This lever turns the small rise of a song cam into the long stroke of a whistle's piston. Take its arbor as origin: a steel seat 1.52 mm in diameter with a 2.4 mm shoulder above the lever. The cam, 0.6 mm thick, turns about a point 6.3 mm to the left and 10.9 mm up in plan, and its track runs between radii of 8.6 and 10.5 mm. The piston slides along the plan's upright direction, 23.1 mm to the right of the arbor. Its flat head is 4.8 mm across, with the axis 1.2 mm above the cam's middle plane. It needs a 9 mm stroke and presses back with up to 0.3 N. Other parts leave 0.3 mm above and below the cam's thickness, and a board stands 26 mm to the right. The lever must be adjustable once at assembly. Yearly need: 20.

The cam gives 1.9 mm and the piston wants 9, so the arms differ by nearly five to one. The long arm is 25 mm and swings 11 degrees each way: 25 x (sin 31° - sin 9°) = 9.0 mm. Its tip wanders 1.7 mm either side of the piston's axis and stays on the head.

The short arm cannot run straight to the track, because the cam's rim would strike it. It goes round outside the rim and then turns in toward the cam's centre, so the push runs along the last stretch. The nose has a radius of 0.3 mm.

I cut it by laser from 0.6 mm C45 sheet, ream the eye to 1.5 mm for a press fit, and tumble it so that nose and tip slide well. It stays soft, because the pitch is set by bending. At the boss the long arm is 1.8 mm wide, and 0.3 N at its tip gives about 22 MPa there.

The part in CadQuery (millimetres):

```python
"""Pitch lever."""

import math
import cadquery as cq

BARREL_AT = (-19, 7)
SHEET = 0.6
LEVER_RING = 12.6
LEVER_ARBOR_D = 1.5
LEVER_BOSS = 1.35
LEVER_HALF = 0.6
NOSE_R = 0.3
ARBOR_BEARING = {"pitch": -60, "air": 5, "turn": 42, "lift": -40}
NOSES = {"pitch": (9.8, -83), "air": (10.2, -24), "turn": (8.3, 0), "lift": (9.9, -14)}
PITCH_ARM = 25
PITCH_AIM = -20


def polar(centre, radius, angle):
    return centre[0] + radius * math.cos(math.radians(angle)), centre[1] + radius * math.sin(math.radians(angle))


def bearing(a, b):
    return math.degrees(math.atan2(b[1] - a[1], b[0] - a[0]))


def seen_from(origin, point):
    return point[0] - origin[0], point[1] - origin[1]


LEVER_AT = {name: polar(BARREL_AT, LEVER_RING, angle) for name, angle in ARBOR_BEARING.items()}
NOSE_AT = {name: polar(BARREL_AT, *nose) for name, nose in NOSES.items()}
PITCH_TIP = polar(LEVER_AT["pitch"], PITCH_ARM, PITCH_AIM)


def arm(*discs):
    """A lever's arm: discs (x, y, radius), each joined to the next by their tangents."""
    outline = cq.Sketch()
    for x, y, radius in discs:
        outline = outline.push([(x, y)]).circle(radius).reset()
    for a, b in zip(discs, discs[1:]):
        aim, spread = bearing(a, b), math.degrees(math.acos((a[2] - b[2]) / math.dist(a[:2], b[:2])))
        start = polar(a, a[2], aim - spread)
        outline = outline.polygon(
            [start, polar(b, b[2], aim - spread), polar(b, b[2], aim + spread), polar(a, a[2], aim + spread), start]
        )
    return cq.Workplane("XY").placeSketch(outline.clean()).extrude(SHEET)


def lever(name, *arms):
    """A lever about its arbor; each arm is a run of discs (place, radius) in the movement's plan."""
    body = cq.Workplane("XY").circle(LEVER_BOSS).extrude(SHEET)
    for run in arms:
        body = body.union(arm(*((*seen_from(LEVER_AT[name], place), radius) for place, radius in run)))
    return body.faces(">Z").workplane(origin=(0, 0, 0)).hole(LEVER_ARBOR_D)


def elbow(name, radius):
    return polar(BARREL_AT, radius, NOSES[name][1])


at = LEVER_AT["pitch"]
nose = [(at, 0.8), (elbow("pitch", 12.3), 0.5), (NOSE_AT["pitch"], NOSE_R)]
reach = [(at, 0.9), (polar(at, PITCH_ARM - 2.2, PITCH_AIM - 3.5), LEVER_HALF + 0.05), (PITCH_TIP, LEVER_HALF)]

result = lever("pitch", nose, reach)
```
